- Box for the controls of a beach machine, on the side of its end housing. The operator stands over it.
- Housing: upright side face at x 80; two M3 inserts at z 170 above the sand, 28 and 76 mm from the deck's inner edge. Deck top is at z 187.
- Lid: 120 x 54 x 2.4 mm, held by four 2.9 mm screws on 111 x 45. Display, switch and knob hang from it, up to 20 mm below its face, plus wiring. At the end where the display's lead leaves, it has a tongue 4.5 mm wide and 2.5 mm thick, 8 mm up the slope from its middle, which reaches 13.5 mm below its face.
- Leads: the display's, about 3 mm thick and already fitted with its plug, leaves at one short end, 16 mm below the lid's face. Two 2.8 mm switch leads go up to the deck.
- A USB A plug has to be parked out of the sand: body 16 x 8 x 18 mm, metal shell 12 x 4.5 x 12.
- Blown sand, sun, hand pressure on the controls.
- One a year.

The housing's side is upright, but the operator looks down. So the case has a flat back for the housing and a face tilted 40° from level. It is 36 mm deep with the lid, which leaves room for wiring under the 20 mm of components.

It is printed in PETG on its floor. Walls are 2.5 mm and the screwed back is 4 mm. Two M3 screws go in from inside, with clear ways for their heads, before the lid closes over them. Corner bosses, 7 mm square, take the lid screws.

The display's lead is laid into a 5 mm notch open at the top, so its plug needn't pass a hole. The lid's tongue then shuts the notch above the lead. The switch leads leave through an 8 x 4 mm slot. In the lower long side is a holster, 0.05 mm smaller than the USB plug's soft body. It grips 12 mm of the body and keeps the metal shell inside, away from sand.

CAD program (CadQuery, mm):

```python
"""Display case. The origin is the middle of the lid's face: x runs along the face, y up its slope and z out of it."""

import cadquery as cq

CAP_HEAD = {3: (5.5, 2.5), 5: (8.5, 4)}  # ISO 4762: head, key
CLEAR = {2.2: 2.6, 2.9: 3.4, 3: 3.4, 5: 5.5, 8: 8.2}
PILOT = {2.2: 1.7, 2.9: 2.3}
PILOT_DEPTH = {2.2: 6, 2.9: 8.5}
LEAD_IN, PRESS = 0.5, 0.05  # chamfer; interference in plastic
HOUSING_W = 160
DECK_L = 100
SIDE_HOLES_Y, SIDE_HOLE_Z = (24, 72), 170
PANEL_AT, PANEL_TILT = (113, 40, 161), 40
CASE_L, CASE_W, CASE_DEPTH, CASE_WALL, LID_T = 120, 54, 36, 2.5, 2.4
CASE_BACK = 4
LID_SCREWS = (111, 45)
LID_BOSS = 7
HOLSTER_X, HOLSTER_Z, USB_A_GRIP = 22, -23, 6  # keeps the programming lead's plug out of the sand
USB_A_BODY, USB_A_CORNER, USB_A_SHELL = (16, 8, 18), 2, (12, 4.5, 12)
DISPLAY_HOLE, DISPLAY_NOTCH, SWITCH_SLOT = (8, -16), 5, (86.5, 85)  # cable ways

# the face's place on the machine: x from the beam's middle, y from the deck's inner edge, z above the sand
PANEL = cq.Location(PANEL_AT, (0, 1, 0), PANEL_TILT) * cq.Location((0, 0, 0), (0, 0, 1), 90)
HOLSTER = cq.Plane((HOLSTER_X, -CASE_W / 2, HOLSTER_Z), (0, 0, 1), (0, 1, 0))  # on the display case

side, deck = HOUSING_W / 2, PANEL.inverse
ridge_x, _, ridge_z = (PANEL * cq.Location((0, CASE_W / 2, -LID_T))).toTuple()[0]


def on_deck(x, y, z):
    """A workplane parallel to the deck, at a point given in the machine's frame."""
    return cq.Workplane(cq.Plane(deck * cq.Location((x, y, z))))


def under_lid():
    return cq.Workplane("XY", origin=(0, 0, -LID_T))


room = (
    under_lid()
    .rect(CASE_L - 2 * CASE_WALL, CASE_W - 2 * CASE_WALL)
    .extrude(-(CASE_DEPTH - LID_T - CASE_WALL))
    .cut(under_lid().rarray(*LID_SCREWS, 2, 2).rect(LID_BOSS, LID_BOSS).extrude(-CASE_DEPTH))
    .cut(on_deck(side + CASE_BACK - CASE_W / 2, *PANEL_AT[1:]).box(CASE_W, CASE_L, 2 * CASE_W))
)
holster_length = USB_A_BODY[2] + USB_A_SHELL[2] + 3
room = room.cut(
    cq.Workplane("XY", origin=(HOLSTER_X, -CASE_W / 2, HOLSTER_Z + USB_A_BODY[0] / 2 + 2))
    .center(0, holster_length / 2)
    .rect(USB_A_BODY[1] + 4, holster_length)
    .extrude(-CASE_DEPTH)
)

case = under_lid().rect(CASE_L, CASE_W).extrude(-(CASE_DEPTH - LID_T))
# a flat back lies on the housing's side
case = case.cut(
    on_deck(side - CASE_W / 2, CASE_L / 2 - LEAD_IN, PANEL_AT[2]).box(CASE_W, CASE_L, 2 * CASE_W)
)
case = case.union(
    on_deck(side, 0, PANEL_AT[2]).box(ridge_x - side, DECK_L, ridge_z - PANEL_AT[2], centered=False)
)
case = case.cut(room)

back = cq.Plane(deck * cq.Location(cq.Plane.named("YZ", (side + CASE_BACK, 0, 0))))
side_holes = [(DECK_L - y, SIDE_HOLE_Z) for y in SIDE_HOLES_Y]
case = case.cut(cq.Workplane(back).pushPoints(side_holes).circle(CLEAR[3] / 2).extrude(-CASE_BACK))
case = case.cut(cq.Workplane(back).pushPoints(side_holes).circle(CAP_HEAD[3][0] / 2 + 0.5).extrude(10))
case = case.cut(under_lid().rarray(*LID_SCREWS, 2, 2).circle(PILOT[2.9] / 2).extrude(-PILOT_DEPTH[2.9]))

# holster that grips a USB A plug by its soft body
case = case.cut(
    cq.Workplane(HOLSTER)
    .rect(USB_A_BODY[0] - PRESS, USB_A_BODY[1] - PRESS)
    .extrude(USB_A_BODY[2] - USB_A_GRIP)
    .edges("|Y")
    .fillet(USB_A_CORNER)
)
mouth = cq.selectors.BoxSelector(
    (HOLSTER_X - USB_A_BODY[1] / 2 - 1, -CASE_W / 2 - 0.1, HOLSTER_Z - USB_A_BODY[0] / 2 - 1),
    (HOLSTER_X + USB_A_BODY[1] / 2 + 1, -CASE_W / 2 + 0.1, HOLSTER_Z + USB_A_BODY[0] / 2 + 1),
    boundingbox=True,
)
case = case.edges(mouth).chamfer(LEAD_IN)
case = case.cut(
    cq.Workplane(HOLSTER)
    .rect(USB_A_SHELL[0] + 1, USB_A_SHELL[1] + 1)
    .extrude(USB_A_BODY[2] - USB_A_GRIP + USB_A_SHELL[2] + 1)
)

# the display's lead is laid into a notch; the switch's leads pass a slot
case = case.cut(
    cq.Workplane("YZ", origin=(-CASE_L / 2, 0, 0))
    .center(DISPLAY_HOLE[0], 0)
    .slot2D(-2 * DISPLAY_HOLE[1] + DISPLAY_NOTCH, DISPLAY_NOTCH, 90)
    .extrude(CASE_WALL)
)
case = case.cut(on_deck(*SWITCH_SLOT, ridge_z).slot2D(8, 4, 90).extrude(PANEL_AT[2] - ridge_z))

result = case
```
